- Holds a gas-mixing tube against the underside of a fire pan and keeps the joint tight.
- The tube is stainless, 20 mm outside, upright at this point and on the burner's axis.
- Between this part and the 0.76 mm pan lies a felt gasket, 58 mm across with a 20 mm hole, to be squeezed evenly from 1.5 to 1.1 mm.
- Three M4 screws with 8 mm heads come up from below, on a 42 mm circle at 10, 130 and 250 degrees.
- With the tube attached, it must pass upwards through a 66 mm hole in a sheet below the pan.
- Gas pressure is at most 2.74 kPa.
- Hot, and damp when the fire is out.
- Yearly need: 20,000.

Pressure hardly loads this joint: 2.74 kPa on a 20 mm circle is under 1 N. What matters is an even squeeze on the felt.

A flat disc of 58 mm backs the whole gasket and passes the 66 mm hole with 4 mm to spare all round. At 1.52 mm it is twice as thick as the pan and so about eight times as stiff, which helps it stay flat over the 36 mm between screws.

It is stainless 304, so that it can be welded to the tube and stand heat and damp. The 20.2 mm hole leaves 0.1 mm round the tube, close enough for a gas-tight weld all the way round. The three 4.5 mm holes lie between tube and rim, and each screw's head stays 7 mm from the tube, clear of the weld. Disc and holes come from one press stroke, and tumbling takes off the burr that would cut the felt.

CAD program (CadQuery, mm):

```python
"""Venturi flange."""

from math import cos, radians, sin
import cadquery as cq

VENTURI_D = 20
FLANGE_D = 58
FLANGE_T = 1.52
FLANGE_PCD = 42
M4_CLEAR = 4.5


def around(r, *angles):
    return [(r * cos(radians(a)), r * sin(radians(a))) for a in angles]


BURNER_SCREWS = around(FLANGE_PCD / 2, 10, 130, 250)

result = (
    cq.Workplane("XY")
    .circle(FLANGE_D / 2)
    .circle((VENTURI_D + 0.2) / 2)
    .pushPoints(BURNER_SCREWS)
    .circle(M4_CLEAR / 2)
    .extrude(FLANGE_T)
)
```
